A plastic cover on a robot arm needs a seal under its skirt. The skirt's face is a flat ring, Ø111 to 117. It comes to rest 1 mm above the end of a metal port, whose flat land is Ø111 to 115. Inside the seal a flange of Ø109.8 stands 1.5 above that land.

Small screws in plastic hold the cover, so the seal must not push hard. It has to stay with the cover when that is slid away for service, and keep out coolant mist and chips at 0 to 45 °C. Nothing moves in use. 6,000 a year.

Low force over a gap that will vary between painted metal and moulded plastic points to soft foam rather than solid rubber. Its cells must be closed, as open ones so lightly squeezed would soak up coolant and let it through, and its rubber a nitrile blend or neoprene, which withstand the coolant's oil. A sheet 1.5 thick is squeezed by a third to the 1 mm gap, which takes up some unevenness without straining the screws.

The ring is die cut, with adhesive backing so that it travels with the cover. Its inside is Ø110.4, which passes the flange with 0.3 all round and still covers the whole land. The outside is Ø116.4 and stays 0.3 within the skirt's edge.

The part in build123d (millimetres):

```python
"""Collar gasket."""

from build123d import *

SKIRT_GASKET = (55.2, 58.2)
SKIRT_GASKET_T = 1.5


def chamfered(corners):
    """(r, z) corners of a turned section; a third number chamfers that corner."""
    points = []
    for before, corner, after in zip(corners[-1:] + corners, corners, corners[1:] + corners[:1]):
        here = Vector(corner[:2])
        ends = [here + (Vector(other[:2]) - here).normalized() * corner[2] for other in (before, after)] if len(corner) > 2 else [here]
        points += [(end.X, end.Y) for end in ends]
    return points


def section(corners):
    with BuildSketch(Plane.XZ) as sketch:
        with BuildLine():
            Polyline(chamfered(corners), close=True)
        make_face()
    return sketch.sketch


def annulus(inner, outer, z0, z1):
    return [(inner, z0), (outer, z0), (outer, z1), (inner, z1)]


def make_sleeve(inner, outer, z0, z1):
    with BuildPart() as sleeve:
        revolve(section(annulus(inner, outer, z0, z1)))
    return sleeve.part


result = make_sleeve(*SKIRT_GASKET, 0, SKIRT_GASKET_T)
```
